One upright shaft in a robot vacuum drives the wheels below it and the brushes above it, and a small turret swivels about it. Heights are from the floor.

From the bottom up, it meets:
- a bevel pinion, bore 1.92 mm, 12.4 to 16.05 mm, pushed on from below to a stop at its top;
- the turret's bore, 3.62 mm, 16.1 to 22.2 mm;
- a bearing, 3.62 mm, 22.5 to 24.3 mm;
- a spur gear, bore 2.42 mm, 24.5 to 28.8 mm, pushed on from above to a stop at its foot;
- a bearing, 2.62 mm, 29.3 to 32.4 mm;
- a pulley gear, blind bore 1.92 mm, 32.6 to 36.6 mm, from above.

It turns at about 260 rpm in greased plastic. The pinion takes 12 N·mm when the wheels slip, and about 70 N·mm for seconds in a jam. Yearly need: 200,000.

The order of assembly sets the profile: one part comes on from below and two from above, each to a stop, and each must pass freely over the seats before its own. That gives four steps: 2, 3.5, 2.5 and 2 mm.

The 3.5 mm length, from 16.05 to 24.5 mm, is the journal for the turret and the lower bearing, with 0.12 mm of play. Its two ends are the shoulders that stop the pinion and the spur gear. The 2.5 mm length holds the spur gear and runs on as the upper journal, so the gear is pressed down along that journal to reach its seat. It stops at 32.5 mm, 0.1 mm short of the pulley gear, which seats on the shaft's top end instead.

The pinion's 2 mm seat is the weakest place, with 1.9 mm left between the grooves of its knurl: 16 × 70 / (π × 1.9³) = 52 MPa in a jam, well within soft steel. Cold heading makes such steps from 3.5 mm wire with no waste, and the knurls are rolled in afterwards. The ends are chamfered to lead the gears on.

On a smooth seat the pinion would slip in a jam. Once its plastic has relaxed, the pinion grips with perhaps 12 MPa over 3.3 mm; at a friction of 0.15 that carries 0.15 × 12 × π × 2 × 3.3 × 1 = 37 N·mm, about half of the 70. So each of the three gear seats has a rolled straight knurl of 30 ridges that stand 0.05 mm proud: 2.1 mm across from 12.7 to 15.9 mm and from 33 to 36.2 mm, and 2.6 mm across from 24.7 to 28.6 mm. About 3 mm of the pinion's knurl lies past the lead-in of its bore. There the ridges carry the 70 N·mm, which is 70 N at a radius of 1 mm, with 70 / (30 × 3 × 0.05) = 16 MPa on the pinion's nylon, which yields at about 40 when moist. The upper journal stays smooth, and the spur gear's 2.42 mm bore still passes freely over the top knurl.

CAD program (CadQuery, mm):

```python
"""Swivel shaft."""

import math
import cadquery as cq

TURRET_TOP_Z = 17.4
TURRET_WALL = 1.3
JOURNAL_D = 3.5
SEAT_D = 2.5
SHAFT_D = 2
THRUST_GAP = 0.05  # behind both bevel gears; their mesh pushes them against the turret
WEB_Z = 24.5
SWIVEL_SHAFT_Z, SWIVEL_TOP_Z = 12.3, 36.6
PINION_TOP_Z = TURRET_TOP_Z - TURRET_WALL - THRUST_GAP
PULLEY_GEAR_Z = 32.6
KNURL_H, KNURL_RIDGES = 0.05, 30  # the ridges stand so far out of a seat, and the grooves lie as deep in it
KNURLS = [(SHAFT_D, 12.7, 15.9), (SEAT_D, 24.7, 28.6), (SHAFT_D, 33, 36.2)]  # seat, from, to: for pinion, spur gear and pulley gear


def stepped(start, *steps):
    """The profile (radius, z) of a shaft from its steps (diameter, end). Its ends are chamfered, and so are the small steps, which gears pass over."""
    profile, z = [(0, start), (steps[0][0] / 2 - 0.2, start)], start + 0.2
    for (d, end), (after, _) in zip(steps, (*steps[1:], (steps[-1][0] - 0.4, 0))):
        cone = (d - after) / 2 if 0 < d - after <= 0.5 else 0
        profile += [(d / 2, z), (d / 2, end - cone)]
        z = end
    return [*profile, (after / 2, z), (0, z)]


def knurl(body, d, z0, z1):
    """A straight knurl, rolled into a seat of diameter d from z0 to z1; it keys a gear that is pressed on."""
    r, core, ridges = d / 2, d / 2 - 2 * KNURL_H, []
    for k in range(2 * KNURL_RIDGES):
        reach, angle = r + (-KNURL_H if k % 2 else KNURL_H), k * math.pi / KNURL_RIDGES
        ridges.append((reach * math.cos(angle), reach * math.sin(angle)))
    plane = cq.Workplane("XY", origin=(0, 0, z0))
    ring = plane.circle(r + KNURL_H).circle(core).extrude(z1 - z0)
    return body.cut(ring).union(plane.polyline(ridges).close().extrude(z1 - z0))


SWIVEL_PROFILE = stepped(SWIVEL_SHAFT_Z, (SHAFT_D, PINION_TOP_Z), (JOURNAL_D, WEB_Z), (SEAT_D, PULLEY_GEAR_Z - 0.1), (SHAFT_D, SWIVEL_TOP_Z))

shaft = cq.Workplane("XZ").polyline(SWIVEL_PROFILE).close().revolve(360, (0, 0), (0, 1))
for seat in KNURLS:
    shaft = knurl(shaft, *seat)

result = shaft
```
